Where conductors pass through the metal floor behind a motor's brake, they need steadying and protection from the edge. Positions are (across, up) in mm from the motor's axis, seen from the rear, with across counted to the right.

The window:
- floor 3.5 mm thick, open to the rear;
- bounded by a 34.2 mm radius below, a straight edge at -22.4 above, and sides at ±13.6, with 1.5 mm corners; cast with 3° draft, narrower at the rear;
- a bearing hub of 21.15 mm radius stands on the rear of the floor, with a 0.8 mm fillet at its foot;
- the brake's back lies against the front of the floor, and a 3.5 mm sleeve round the leads at (0, -24.4) stands 0.5 mm into the window.

The conductors:
- three stiff pins, 3.6 mm over their sleeves, at (-6, -31), (0, -31) and (6, -31);
- a pair of 1 mm leads at (0, -24.4), one above the other, and another at (-10.8, -30), side by side 2 mm apart. Both already carry plugs and lie in the window when this piece goes in from the rear.

The place is warm and vibrates. 5,000 are needed yearly.

The piece must slide over three fixed pins, yet take in leads whose plugs are too big for any small hole. Soft silicone, moulded to shape, allows both.

The body goes 3 mm into the 3.5 mm floor. Its outline is only 0.15 mm inside the window's full size, so the cast draft squeezes it slightly at the rear edge. Glue keeps it there.

Three holes of 3.5 mm grip the 3.6 mm sleeves and stop the pins from rattling. The thin leads get two slots 0.9 mm wide, which grip them, and only as long as each pair: 2.1 mm for the upper, 3 mm for the other. Wider slots, open at the edge, would be easier to fill but would hold the leads loosely and leave them facing bare metal: the upper pair lies less than 1 mm from the window's edge and could shake against it. Closed slots leave at least 0.8 mm of silicone between slot and body's edge, cut only by a blade's slit from the slot out through body and rim: upward from the upper slot, sideways from the other. The leads are pressed in through the slit, which closes behind them, and their plugs never have to pass.

A rim 1.5 mm thick overlaps the floor by about 1 mm and stops the piece from being pushed through. It is left off along the top, where it would ride up on the fillet of the bearing hub.

CAD program (CadQuery, mm):

```python
"""Window grommet. Lines the window in the floor: three holes steady the phase pins, and two slots grip the thin leads. X across and Y up from the motor's axis, Z rearward from the floor's rear face."""

import cadquery as cq

WINDOW_HALF, WINDOW_TOP, WINDOW_R = 13.6, -22.4, 34.2  # passes the phase pins, and the brake's and thermistor's leads with their plugs on
GROMMET_L, GROMMET_RIM = 3, 1.5
THIN_WIRE = 1
THERMISTOR_PAD = (-10.8, -30)
PHASE_PITCH = 6
PHASE_Y = -31
PHASE_TUBE_D = 3.6
PHASE_PINS = [(k * PHASE_PITCH, PHASE_Y) for k in (-1, 0, 1)]
BRAKE_LEAD_R = 24.4
LEAD_SLOT_W = THIN_WIRE - 0.1  # grips the leads
BRAKE_PAIR_L, THERMISTOR_PAIR_L = 2.1, 3  # over both leads of each pair


def lead_window(length, inset=0.0):
    sides = (
        cq.Workplane("XY")
        .center(0, WINDOW_TOP - inset - WINDOW_R / 2)
        .rect(2 * (WINDOW_HALF - inset), WINDOW_R)
        .extrude(length)
    )
    return (
        cq.Workplane("XY")
        .circle(WINDOW_R - inset)
        .extrude(length)
        .intersect(sides)
        .edges("|Z")
        .fillet(1.5 - inset)
    )


rim = lead_window(GROMMET_RIM, -0.8).cut(
    cq.Workplane("XY").center(0, WINDOW_TOP + 1).rect(4 * WINDOW_HALF, 2).extrude(GROMMET_RIM)
)

# a blade's slit, which isn't drawn, runs from each slot to the edge: up from the brake's, to the left from the thermistor's
openings = (
    cq.Workplane("XY")
    .pushPoints(PHASE_PINS)
    .circle(PHASE_TUBE_D / 2 - 0.05)
    .pushPoints([(0, -BRAKE_LEAD_R)])
    .slot2D(BRAKE_PAIR_L, LEAD_SLOT_W, 90)
    .pushPoints([THERMISTOR_PAD])
    .slot2D(THERMISTOR_PAIR_L, LEAD_SLOT_W)
    .extrude(GROMMET_L, both=True)
)

result = lead_window(-GROMMET_L, 0.15).union(rim).cut(openings)
```
